This is the fixed frame of a sprung sewing-machine foot, 100,000 a year, run dry among lint. From the rod's axis (x right, y back) and the free sole's underside (z up), it clamps to a 6.35 mm presser bar centred at y = 4.3, whose flat faces left at x = −12, by a 3.5 mm screw at z = 13.2. It guides a vertical 4 mm steel rod that lifts 8.7 mm. A 7 mm clip on the rod lands at z = 19.5, and a 5.7 mm spring pushes up at z = 44.5 with up to 4.1 N. The sole's 10 mm hub stops at z = 17; its heel, 6 mm wide, reaches y = 9.4 and rises to z = 16.2. A post on it, 5 × 1.8 mm and centred at y = 8, must be kept from turning; its top moves from z = 21 to 29.7. A thumb pushes up with 30 N at x = −11, y = −14. A thumb screw passes in front of y = −6.5, and a wire crosses above z = 47.9.

One moulding has to clamp, guide and stop, so I choose acetal, which runs dry on steel and needs no bushes. Two 2.5 mm lugs carry 4.1 mm bores, 30 mm apart over their outer faces, so an off-centre push tilts the rod little. The gap between them is open at the front for spring and clip.

The clamp is a 6.45 mm channel with a 3 mm slotted cheek. The slot opens upward, so the screw only needs loosening. The faces that meet the bar have no draft, and the inner corners are relieved for the edges of its flat. A 4 mm web behind the bar carries the thumb's push from the frame to the cheek, and its underside is arched to clear the rising hub and heel.

The post runs in a pocket 13.2 mm deep, between two parallel rails 5.15 mm apart. The pocket's own walls are drafted, so only the rails need to be accurate. A cored slot beside it thins the corner where web and block meet.

CAD program (build123d, mm):

```python
"""Bracket."""

from build123d import *

DRAFT = 0.5
EDGE_R = 0.4
CORNER_R = 0.8
FRAME_Z, FRAME_H = 17, 30
LUG_R, LUG_T = 4.2, 2.5
BORE_D, LEAD_IN = 4.1, 0.2
SPINE_FRONT, SPINE_BACK = 4.5, 7
BLOCK_BACK, BLOCK_H = 11.5, 15.5
POCKET_W, POCKET_T, POCKET_DEPTH = 5.6, 2.5, 13.2
RAIL_W, POST_PLAY = 0.8, 0.15
GAP_BOTTOM, GAP_TOP, BLOCK_TOP = FRAME_Z + LUG_T, FRAME_Z + FRAME_H - LUG_T, FRAME_Z + BLOCK_H
SHANK_H, BAR_D, SCREW_D = 12.7, 6.35, 3.5
CHANNEL_W, SLOT_W = BAR_D + 0.1, SCREW_D + 0.3
OVERTRAVEL = 0.5
BAR_Y, SEAT_X = 4.3, -12
CLAMP_Z, CLAMP_H = 9, 10
CHEEK_T, LIP_T, LIP_L, WALL_T, LIP_R = 3, 2, 2.2, 2.6, 0.5
RELIEF_R = 0.4  # the channel's corners clear the edges of the bar's flat
WEB_STEP, WEB_TOP_X, WEB_R = 1.4, -6.5, 2.5  # the web thickens, climbs and blends into the block
ARCH_X, ARCH_R, ARCH_LEAN = -3.1, 5.8, 20  # the web reaches under the block, round the rising hub and heel
ARCH_NOSE, ARCH_BLEND = 3.5, 1.8
CORING_L, CORING_W, CORING_AT = 3.4, 1.4, (-5.6, 9.4, 21)  # keeps the web from sinking beside the pocket
SLOT_Z = SHANK_H + OVERTRAVEL + (SLOT_W - SCREW_D) / 2
POST_W = 5
POST_Y = 8
FAR = 50  # beyond the product
FROM_FRONT = (Align.CENTER, Align.MIN)


def top_edges(part):
    return part.edges().group_by(Axis.Z)[-1]


def nearest(shapes, *point):
    return shapes.sort_by_distance(point)[0]


def arch():
    """The room under the bracket in which hub and heel rise."""
    with BuildPart() as room:
        with BuildSketch(Plane.XY.offset(FRAME_Z)) as plan:
            Circle(ARCH_R)
            with Locations((ARCH_X, 0)):
                Rectangle(2 * ARCH_R, 2 * BLOCK_BACK + 4, align=(Align.MIN, Align.CENTER))
            fillet([nearest(plan.vertices(), ARCH_X, y) for y in (-ARCH_R, ARCH_R)], ARCH_NOSE)
        extrude(amount=CLAMP_Z - FRAME_Z - 1, taper=-ARCH_LEAN)
        fillet(top_edges(room), ARCH_BLEND)
    return room.part


front, back = BAR_Y - CHANNEL_W / 2, BAR_Y + CHANNEL_W / 2
outer, tip, top = SEAT_X - CHEEK_T, SEAT_X + LIP_L, CLAMP_Z + CLAMP_H
neutral = Plane.XY.offset(FRAME_Z)
with BuildPart() as clamp:
    # Lip, cheek and web wrap three sides of the presser bar, and the web runs on into the block
    with BuildSketch(Plane.XY.offset(CLAMP_Z)):
        Polygon((outer, front - LIP_T), (tip, front - LIP_T), (tip, front), (SEAT_X, front), (SEAT_X, back),
                (-LUG_R, back), (-LUG_R, 0), (LUG_R, 0), (LUG_R, BLOCK_BACK),
                (SEAT_X, BLOCK_BACK), (SEAT_X - WEB_STEP, back + WALL_T), (outer, back + WALL_T), align=None)
    extrude(amount=BLOCK_TOP - CLAMP_Z)
    # The three faces that meet the bar have no draft
    walls = clamp.faces().filter_by(Axis.Z, reverse=True).sort_by_distance((SEAT_X + 1, BAR_Y, top))
    draft(walls[3:], neutral, DRAFT)
    corners = clamp.edges().group_by(Axis.Z)[1]
    fillet(nearest(corners, -LUG_R, back, top), WEB_R)
    fillet(corners.filter_by(lambda e: e.center().Y > back + 1), CORNER_R)
    fillet([nearest(corners, x, y, top) for x, y in ((outer, front - LIP_T), (tip, front - LIP_T), (tip, front))], LIP_R)
    # The web climbs to the block's top, and the lip stays level
    with BuildSketch(Plane.XZ) as side:
        Polygon((-FAR, top), (tip, top), (WEB_TOP_X, BLOCK_TOP), (FAR, BLOCK_TOP), (FAR, FAR), (-FAR, FAR), align=None)
        fillet(side.vertices().filter_by_position(Axis.X, outer, 0), WEB_R)
    extrude(amount=FAR, both=True, mode=Mode.SUBTRACT)
    with Locations((tip, BAR_Y, top)):
        Box(FAR, FAR, FAR, align=(Align.MAX, Align.MAX, Align.MIN), mode=Mode.SUBTRACT)
    # Screw slot, open upward
    with BuildSketch(Plane.YZ.offset(SEAT_X + EDGE_R)):
        with Locations((BAR_Y, SLOT_Z + CLAMP_H / 2)):
            SlotCenterToCenter(CLAMP_H, SLOT_W, rotation=90)
    extrude(amount=-2 * CHEEK_T, mode=Mode.SUBTRACT)
    walls = clamp.faces().filter_by(lambda f: abs(f.normal_at().Z) < 0.1)
    fillet(walls.edges().filter_by(lambda e: e.bounding_box().min.Z > top - 0.01), EDGE_R)

with BuildPart() as pocket:
    # Two parallel rails in a drafted pocket keep the sole's post from turning
    with BuildSketch(Location((0, POST_Y, FRAME_Z - 1))):
        RectangleRounded(POCKET_W, POCKET_T, EDGE_R)
    extrude(amount=POCKET_DEPTH + 1, taper=DRAFT)
    with Locations((0, POST_Y, FRAME_Z)), GridLocations(POST_W + POST_PLAY + RAIL_W, 0, 2, 1):
        Box(RAIL_W, RAIL_W, FAR, mode=Mode.SUBTRACT)

with BuildPart() as bracket:
    # C-frame
    with BuildSketch(Plane.XY.offset(CLAMP_Z)) as plan:
        Circle(LUG_R)
        Rectangle(2 * LUG_R, SPINE_BACK, align=FROM_FRONT)
        fillet(plan.vertices().group_by(Axis.Y)[-1], CORNER_R)
    extrude(amount=FRAME_Z + FRAME_H - CLAMP_Z)
    draft(bracket.faces().filter_by(Axis.Z, reverse=True), neutral, DRAFT)
    fillet(top_edges(bracket), EDGE_R)
    add(clamp.part)
    fillet(nearest(bracket.edges(), 0, SPINE_BACK, BLOCK_TOP), CORNER_R)
    add(arch(), mode=Mode.SUBTRACT)
    fillet(bracket.edges(Select.NEW).filter_by(lambda e: e.center().Z > CLAMP_Z + 0.01), EDGE_R)
    # Gap between the lugs, and their bores
    with BuildSketch(Plane.YZ):
        with Locations((SPINE_FRONT, GAP_BOTTOM)):
            RectangleRounded(3 * LUG_R, GAP_TOP - GAP_BOTTOM, CORNER_R, align=(Align.MAX, Align.MIN))
    extrude(amount=LUG_R, both=True, mode=Mode.SUBTRACT)
    fillet(bracket.edges(Select.NEW), EDGE_R)
    with Locations((0, 0, FRAME_Z + FRAME_H)):
        CounterSinkHole(BORE_D / 2, BORE_D / 2 + LEAD_IN, FRAME_H, counter_sink_angle=90)
    # Reliefs in the channel's corners, guide pocket and coring
    with BuildSketch(Plane.XY.offset(CLAMP_Z - 1)):
        with Locations((SEAT_X + RELIEF_R, BAR_Y)), GridLocations(0, CHANNEL_W, 1, 2):
            Circle(RELIEF_R)
    extrude(amount=CLAMP_H + 2, taper=-DRAFT, mode=Mode.SUBTRACT)
    add(pocket.part, mode=Mode.SUBTRACT)
    with BuildSketch(Location(CORING_AT)):
        SlotOverall(CORING_L, CORING_W)
    extrude(amount=BLOCK_H, taper=-DRAFT, mode=Mode.SUBTRACT)

result = bracket.part
```
